This piece joins the right hip drive of a walking exoskeleton to the arm above it, and passes 91 N m either way. Measure from the hip axis and from a datum plane on the wearer's side, outwards positive. The drive's flange, 94.9 mm across, ends at +7, with four M6 threads on a 70 mm circle and two 5 mm dowels on 81 mm, at 45 degrees, standing 3 mm proud. A stop dog on the swinging leg, 10 mm wide on a 114 mm circle and 58 degrees long, reaches in to +4; it must meet metal at 33 degrees back and 128 forward. The leg's plate turns at +10.5. The arm's underside is 82 mm above the axis, 60 mm wide, from -20 to +10, with M6 screws 20 mm either side at -12 and +2, and two 5 mm pins 7 mm either side at -5, 8 mm long. We build 100 a year.

One piece has to be drive flange, stop track and arm joint, so it is milled from 7075 plate, tumbled and anodised. The disc is 128 mm across and 10 thick, which leaves 0.5 mm to the turning plate.

A 95 mm recess, 3 deep, centres the drive. One dowel enters a reamed 5.02 mm hole and the other a radial slot, so both carry torque without their spacing having to match. Each takes 91,000 / 81 = 1.1 kN. The M6 heads are countersunk on the wearer's side.

The stop groove is 11 mm wide and its floor lies at 3.5, half a millimetre clear of the dog. It runs from 62 degrees behind to 157 ahead: the stop angles plus half the dog.

At the top the plate thickens to 30 mm to match the arm, which gives room for four M6 threads 12 deep and the two pin holes. A 54 mm pocket in the disc's middle saves about 29 g.

The model, in FreeCAD:

```python
"""Hip bracket right."""

from math import cos, radians, sin, sqrt, tan
import FreeCAD as App
import Part
from FreeCAD import Vector

HIP_RANGE = (-30, 125)
HEAD_R = 64
DISC_T = 10
RING_PCD = 114
FLANGE_D = 95
FLANGE_Z = 7
OUTPUT_PCD = 70
DISC_POCKET = (54, 2.5)
SPRING_PCD = 81
DOWEL_ANGLE, DOWEL_DEPTH, DOWEL_SLOT, DOWEL_SLIP = 45, 3.5, 6, 5.02  # a dowel is pressed into one piece and slips into the other
HIP_STOPS = (HIP_RANGE[0] - 3, HIP_RANGE[1] + 3)
STOP_SLOT = 11
STOP_FLOOR = 3.5
STOP_CORNER = 2.1
DOG_HALF = 29
BLOCK_HALF = 30
BLOCK_T = 30
BLOCK_Z = 82
BLOCK_FILLET = 10
BRACKET_SCREWS, BRACKET_DOWELS = [(x, z) for x in (-20, 20) for z in (-12, 2)], [(-7, -5), (7, -5)]
PITCH = {6: 1}
CLEARANCE = {6: 6.6}  # ISO 273, medium
SUNK_HEAD = 2.24  # ISO 10642, in diameters
LEAD_IN = 0.5
DRILL_POINT = 140
UP, DOWN, BACK = Vector(0, 0, 1), Vector(0, 0, -1), Vector(0, -1, 0)


def polar(r, angle, z=0):
    return Vector(r * cos(radians(angle)), r * sin(radians(angle)), z)


def circle_of(pcd, count, z, first=0):
    return [polar(pcd / 2, first + 360 * k / count, z) for k in range(count)]


def line(a, b):
    return Part.LineSegment(a, b).toShape()


def arc(a, b, c):
    return Part.Arc(a, b, c).toShape()


def rod(d, z0, z1):
    """Round boss or hole between two heights."""
    return Part.makeCylinder(d / 2, z1 - z0, Vector(0, 0, z0))


def head_plate():
    """Round head running into the block, with filleted inner corners."""
    x = BLOCK_HALF + BLOCK_FILLET
    y = sqrt((HEAD_R + BLOCK_FILLET) ** 2 - x ** 2)
    k = HEAD_R / (HEAD_R + BLOCK_FILLET)
    centre = Vector(x, y, 0)
    on_head, on_block = Vector(k * x, k * y, 0), Vector(BLOCK_HALF, y, 0)
    middle = (on_head - centre) + (on_block - centre)
    middle.normalize()
    middle = centre + middle * BLOCK_FILLET

    def left(v):
        return Vector(-v.x, v.y, v.z)

    corner = Vector(BLOCK_HALF, BLOCK_Z, 0)
    outline = Part.Wire([
        arc(left(on_head), Vector(0, -HEAD_R, 0), on_head),
        arc(on_head, middle, on_block),
        line(on_block, corner),
        line(corner, left(corner)),
        line(left(corner), left(on_block)),
        arc(left(on_block), left(middle), left(on_head)),
    ])
    return Part.Face(outline).extrude(Vector(0, 0, DISC_T))


def arc_band(width, start, end, z0, z1, r=STOP_CORNER):
    """A band along the stop dog's circle, between two angles from straight down, forwards positive."""
    inner, outer = [[polar((RING_PCD + way * width) / 2, a - 90, z0) for a in (start, (start + end) / 2, end)] for way in (-1, 1)]
    outline = Part.Wire([arc(*outer), line(outer[2], inner[2]), arc(*reversed(inner)), line(inner[0], outer[0])])
    band = Part.Face(outline).extrude(Vector(0, 0, z1 - z0))
    upright = [e for e in band.Edges if abs(e.Vertexes[0].Z - e.Vertexes[-1].Z) > 1]
    return band.makeFillet(r, upright)


def drilled(wall, points, way):
    """Holes turned from a profile of (radius, depth), each going from its point along way."""
    outline = [Vector(x, 0, z) for x, z in [(0, 0), *wall, (0, 0)]]
    tool = Part.Face(Part.makePolygon(outline)).revolve(Vector(0, 0, 0), UP, 360)
    return [tool.transformed(App.Placement(p, App.Rotation(UP, way)).toMatrix()) for p in points]


def sunk(d, depth):
    r, head = CLEARANCE[d] / 2, SUNK_HEAD * d / 2
    return [(head, 0), (r, head - r), (r, depth), (0, depth)]


def blind(d, depth, pilot_d, pilot_depth):
    """A blind hole over the deeper, pointed hole of its drill."""
    r = pilot_d / 2
    point = r / tan(radians(DRILL_POINT / 2))
    return [(d / 2, 0), (d / 2, depth), (r, depth), (r, pilot_depth), (0, pilot_depth + point)]


def tap(d, depth):
    return blind(d, depth, d - PITCH[d], depth + 2 * PITCH[d])


def ream(d, depth):
    return blind(d, depth, round(d - 0.2, 1), depth + 0.6)


OUTPUT_DOWELS = circle_of(SPRING_PCD, 2, FLANGE_Z, DOWEL_ANGLE)


def output_face(start, end):
    """Pilot recess for the output flange, and the groove in which the stop dog runs."""
    return [
        rod(FLANGE_D, FLANGE_Z, DISC_T),
        rod(DISC_POCKET[0], DISC_POCKET[1], FLANGE_Z),
        arc_band(STOP_SLOT, start, end, STOP_FLOOR, DISC_T),
    ]


def dowel_slot():
    """The flange's first dowel slips into a reamed hole, its second into this radial slot: both carry torque, and their distance is free."""
    r, h = DOWEL_SLIP / 2, (DOWEL_SLOT - DOWEL_SLIP) / 2
    outline = Part.Wire([
        line(Vector(-h, -r, 0), Vector(h, -r, 0)),
        arc(Vector(h, -r, 0), Vector(h + r, 0, 0), Vector(h, r, 0)),
        line(Vector(h, r, 0), Vector(-h, r, 0)),
        arc(Vector(-h, r, 0), Vector(-h - r, 0, 0), Vector(-h, -r, 0)),
    ])
    slot = Part.Face(outline).extrude(Vector(0, 0, DOWEL_DEPTH))
    at = OUTPUT_DOWELS[1] - Vector(0, 0, DOWEL_DEPTH)
    return slot.transformed(App.Placement(at, App.Rotation(UP, DOWEL_ANGLE)).toMatrix())


block = Part.makeBox(2 * BLOCK_HALF, BLOCK_Z - HEAD_R - 1, BLOCK_T - DISC_T, Vector(-BLOCK_HALF, HEAD_R + 1, DISC_T - BLOCK_T))
part = head_plate().fuse(block).removeSplitter()

for tool in output_face(HIP_STOPS[0] - DOG_HALF, HIP_STOPS[1] + DOG_HALF):
    part = part.cut(tool)
part = part.removeSplitter()

rim = [e for e in part.Edges if isinstance(e.Curve, Part.Circle)
       and abs(e.Curve.Center.z - DISC_T) < 1e-4 and abs(2 * e.Curve.Radius - FLANGE_D) < 1e-4]
part = part.makeChamfer(LEAD_IN, rim)

part = part.cut(dowel_slot())

holes = (
    drilled(sunk(6, FLANGE_Z), circle_of(OUTPUT_PCD, 4, 0), UP)
    + drilled(ream(DOWEL_SLIP, DOWEL_DEPTH), OUTPUT_DOWELS[:1], DOWN)
    + drilled(tap(6, 12), [Vector(x, BLOCK_Z, z) for x, z in BRACKET_SCREWS], BACK)
    + drilled(ream(DOWEL_SLIP, 8.5), [Vector(x, BLOCK_Z, z) for x, z in BRACKET_DOWELS], BACK)
)
for hole in holes:
    part = part.cut(hole)

result = part.removeSplitter()
Part.show(result)
```
